The seat of a dining chair lies on a frame and on the tops of the front legs. Measure from the centre plane, the legs' front faces and the frame's top. The legs' outer faces are at ±197 mm. The frame's sides converge by 4.5° each toward the back, and its front and rear members leave 329 mm clear between them. Two rear posts stand with their inner front corners at ±143 mm, 373 mm back, and their outer front corners at ±172 mm, 365 mm back; the seat must clear them.

Five 4 mm screws come up from below and reach 14.8 mm above the frame: one on the centre plane 14 mm back, the others at ±177 mm, 108 mm back, and ±162 mm, 302 mm back. These four can move 2 mm sideways. A sitter puts 1,000 N on it, without a cushion. It must wipe clean and survive dry winters and damp summers. 20,000 a year.

I glue beech strips into a 20 mm panel with the grain from front to back. It then swells sideways, by an estimated 1.7%. The centre screw holds the middle still, and at ±177 mm the panel moves about 1.5 mm each way, within the 2 mm that the screws allow.

For comfort the top is saddled, up to 6 mm deep, in a shape that a ball cutter can follow. That leaves 14 mm. With the load at mid-span, spread over 300 mm of width, 1,000 × 329 / 4 = 82,000 N·mm on 9,800 mm³ gives about 8 MPa.

The outline is 419 mm wide and 398 mm deep. It overhangs the legs by 20 mm in front and tapers with the frame. The rear edge is bowed, and its 48 mm corners clear the posts by about 5 mm. The pilots underneath are 13.8 mm deep and stay blind. All edges are rounded to 2 mm.

CAD program (CadQuery, mm):

```python
"""Seat."""

import math
import cadquery as cq

SEAT_T, SEAT_W, SEAT_D, SEAT_NOSE = 20, 419, 398, 20
SEAT_FRONT_R, SEAT_REAR_R, SEAT_BOW_R, SEAT_EDGE_R = 20, 48, 1000, 2
SADDLE_X = (0, 45, 90, 135, 175, 215)
SADDLE = {-25: (1.5, 2.5, 3.5, 2.5, 0, 0), 60: (2.5, 4, 5, 3.5, 0.5, 0), 150: (5, 5.5, 5.5, 3.5, 0.5, 0),
          240: (6, 6, 5, 2.5, 0, 0), 320: (3, 2.5, 1.5, 0.5, 0, 0), 390: (0, 0, 0, 0, 0, 0)}
APRON_H = 44
APRON_T = 20
FRONT_INSET, SIDE_INSET, SIDE_ANGLE = 4, 2, 4.5
LEG_X, LEG_T, LEG_D = 167, 30, 39  # LEG_X: the inner face
SCREW_PILOT = 2.8
SEAT_SCREW = 60
SEAT_SCREW_Y = (70, 265)
SEAT_WASHER_D, SEAT_WASHER_T = 16, 1.2  # at the sides they lie flush with the aprons' inner faces

SIDE_APRON = (
    cq.Location((LEG_X + LEG_T - SIDE_INSET, LEG_D, 0))
    * cq.Location((0, 0, 0), (0, 0, 1), SIDE_ANGLE)
    * cq.Location((-APRON_T / 2, 0, 0))
)
MIDDLE_HOLE = (0, FRONT_INSET + APRON_T / 2)  # in the front apron: its screw keeps the seat centred
SIDE_HOLES = [
    (SIDE_APRON * cq.Location(((SEAT_WASHER_D - APRON_T) / 2, y, 0))).toTuple()[0][:2] for y in SEAT_SCREW_Y
]
SEAT_SCREWS = [MIDDLE_HOLE, *SIDE_HOLES, *[(-x, y) for x, y in SIDE_HOLES]]


def point_of(d):
    """The length of a twist drill's point."""
    return d / 2 / math.tan(math.radians(118 / 2))


SEAT_BITE = SEAT_SCREW - SEAT_WASHER_T - APRON_H


def seat_blank():
    slope = math.radians(SIDE_ANGLE)
    front_x = SEAT_W / 2 + SEAT_FRONT_R * (math.tan(math.pi / 4 + slope / 2) - 1)
    rear_x = front_x - SEAT_W * math.tan(slope)
    bow = (
        cq.Workplane("XY", origin=(0, SEAT_D - SEAT_NOSE - SEAT_BOW_R, 0))
        .circle(SEAT_BOW_R)
        .extrude(2 * SEAT_T)
    )
    return (
        cq.Workplane("XY")
        .polyline([
            (-front_x, -SEAT_NOSE),
            (front_x, -SEAT_NOSE),
            (rear_x, SEAT_W - SEAT_NOSE),
            (-rear_x, SEAT_W - SEAT_NOSE),
        ])
        .close()
        .extrude(2 * SEAT_T)
        .intersect(bow)
        .edges("|Z").edges(">Y").fillet(SEAT_REAR_R)
        .edges("|Z").edges("<Y").fillet(SEAT_FRONT_R)
    )


def saddle():
    """The body whose top is the sitting surface."""
    sections = []
    for y, depths in SADDLE.items():
        top = sorted({(side * x, SEAT_T - depth) for x, depth in zip(SADDLE_X, depths) for side in (1, -1)})
        section = (
            cq.Workplane("XZ", origin=(0, y, 0))
            .spline(top, tangents=[(1, 0), (1, 0)])
            .lineTo(top[-1][0], -1)
            .lineTo(top[0][0], -1)
            .close()
        )
        sections.append(section.val())
    return cq.Workplane(obj=cq.Solid.makeLoft(sections))


def pilot(d, depth):
    """A drilled hole with its mouth at the origin, going up."""
    return (
        cq.Workplane("XZ")
        .polyline([(0, 0), (d / 2, 0), (d / 2, depth), (0, depth + point_of(d))])
        .close()
        .revolve(360, (0, 0, 0), (0, 1, 0))
        .val()
    )


# A panel of edge-glued strips that run from front to back, drawn as one board
seat = seat_blank().intersect(saddle())
seat = seat.faces("<Z or >Z").edges().fillet(SEAT_EDGE_R)

seat_pilot = pilot(SCREW_PILOT, SEAT_BITE - 1)
seat = seat.cut(
    cq.Workplane("XY").pushPoints(SEAT_SCREWS).eachpoint(lambda loc: seat_pilot.moved(loc))
)

result = seat
```
